Propane for a grill comes up from a rubber hose that must end below a heat shield. A rigid pipe is needed from there to the steel manifold behind the control panel.

Datum: the centre of the manifold's outlet, a 6 mm hole in the rear face of a 20 mm square tube.
- The lower end meets a 20 mm square steel nipple block with a 6 mm bore. Its top face is horizontal, 36 mm behind the datum and 162 mm below it.
- A cart rail lies 6 mm in front of the datum, from 48 mm below it downward.
- The grease tray's front edge is 50 mm behind the datum, about 60 mm below it.
- Gas: 0.19 l/s at 2.74 kPa, with little pressure loss.
- Both joints must be gas tight for life, near the firebox and in damp air.
- 20,000 a year.

Joints that stay tight for life mean welds, and both neighbours are steel. The pipe is therefore S235 steel tube, 12 mm across with a 1.5 mm wall, TIG welded at both ends and zinc plated with the manifold afterwards.

On the 20 mm faces a 12 mm pipe leaves 4 mm all round for the weld. Its 9 mm bore has 64 mm², more than twice the 28 mm² of the holes at its ends, so the gas moves at only 3 m/s.

One bend is enough: straight back from the manifold, then straight down to the nipple. The 18 mm centreline radius uses half of the 36 mm run and leaves 18 mm straight beside the manifold for welding. The long leg keeps 8 mm from the grease tray, which can still slide home.

The model, in FreeCAD:

```python
"""Drop pipe. The centre of the manifold's outlet is at (0, -264, 790); Y points to the rear and Z up."""

import math

import FreeCAD as App
import Part
from FreeCAD import Vector

SHIELD_Z = 625
PANEL_Y = -303
KNOB_Z = 822
FOOT = 22
INLET_Z = -29
PIPE = 20
PIPE_WALL = 1.5
NIPPLE_BASE = 8
PIPE_Y, PIPE_Z = PANEL_Y - INLET_Z, KNOB_Z - FOOT - PIPE / 2
DROP_D, DROP_BEND, DROP_Y, DROP_END = 12, 18, -228, SHIELD_Z - 5

start = Vector(0, PIPE_Y + PIPE / 2, PIPE_Z)
bend_start = Vector(0, DROP_Y - DROP_BEND, PIPE_Z)
bend_end = Vector(0, DROP_Y, PIPE_Z - DROP_BEND)
end = Vector(0, DROP_Y, DROP_END + NIPPLE_BASE)

bend_centre = Vector(0, DROP_Y - DROP_BEND, PIPE_Z - DROP_BEND)
offset = DROP_BEND * math.sqrt(0.5)
bend_middle = bend_centre + Vector(0, offset, offset)

path = Part.Wire([
    Part.LineSegment(start, bend_start).toShape(),
    Part.Arc(bend_start, bend_middle, bend_end).toShape(),
    Part.LineSegment(bend_end, end).toShape(),
])


def sweep_circle(radius):
    profile = Part.Wire([Part.makeCircle(radius, start, Vector(0, 1, 0))])
    return path.makePipeShell([profile], True, False)


result = sweep_circle(DROP_D / 2).cut(sweep_circle(DROP_D / 2 - PIPE_WALL))
Part.show(result)
```
